Datum: the centre of the leaf's free side rod; distances run toward the latch post and toward the user.

- Fixed to a gate's leaf, this piece enters the catch on the post, stops the leaf there and is held by a pawl. The user also pulls the leaf open by it.
- Side rod: upright, 8 mm. A 4 mm cross wire lies against its front and ends 4 mm past its centre.
- Catch: a plate at 13.4 to 15.9 mm with a slot 16 mm high. The slot's end lies 4 mm forward.
- Pawl: at 17.9 to 20.9 mm. Its hook closes 13.5 mm forward.
- Post: 32 mm, centred at 45.4 mm and 30 mm to the rear.
- Load: 100 N by hand, forward or back.
- Rain; bare hands.
- 10,000 a year.

Slot end and hook leave 9.5 mm. An 8 mm round bar fits with 1.5 mm of play, and its back lies in the plane of the side rod's front face, so it can be welded straight across the rod. Its tail runs 14 mm inward along the cross wire and is welded to that too, which stops it from turning about a single weld.

The bar reaches 52 mm past the side rod, over the face of the post, and is then bent down by 34 mm as a grip. There is about 18 mm between grip and post for the fingers. A pull of 100 N on the grip gives 100 x 52 / 50.3 = 103 MPa at the rod, well within S355.

The bend has a 12 mm radius. Both ends are chamfered by 0.5 mm and the bar is tumbled, since hands touch it.

CAD program (OpenSCAD, mm):

```openscad
/*
Latch bar. The striker; its end is turned down as a grip.

The origin is the centre of the tail's end, 14 mm inward and 8 mm forward of the side rod's centre.
+X runs toward the latch post, -Y toward the user, +Z up.
*/

$fn = 96;

ROD_D = 8;
ROD_BEND_R = 12;
END_CHAMFER = 0.5;  // on both ends of the bar
BAR_L = 66;
BAR_GRIP = 34;

eps = 0.01;

// Straight length of rod up from z = 0, where its end is chamfered.
module rod_leg(length) {
    hull() {
        cylinder(d = ROD_D - 2 * END_CHAMFER, h = length);
        translate([0, 0, END_CHAMFER])
            cylinder(d = ROD_D, h = length - END_CHAMFER);
    }
}

module rod_bend() {
    rotate([90, 0, 0])
        rotate_extrude(angle = 90)
            translate([ROD_BEND_R, 0])
                circle(d = ROD_D);
}

module rod() {
    // The legs run into the bend by eps.
    rotate([0, 90, 0])
        rod_leg(BAR_L - ROD_BEND_R + eps);

    translate([BAR_L - ROD_BEND_R, 0, -ROD_BEND_R])
        rod_bend();

    translate([BAR_L, 0, -BAR_GRIP])
        rod_leg(BAR_GRIP - ROD_BEND_R + eps);
}

rod();
```
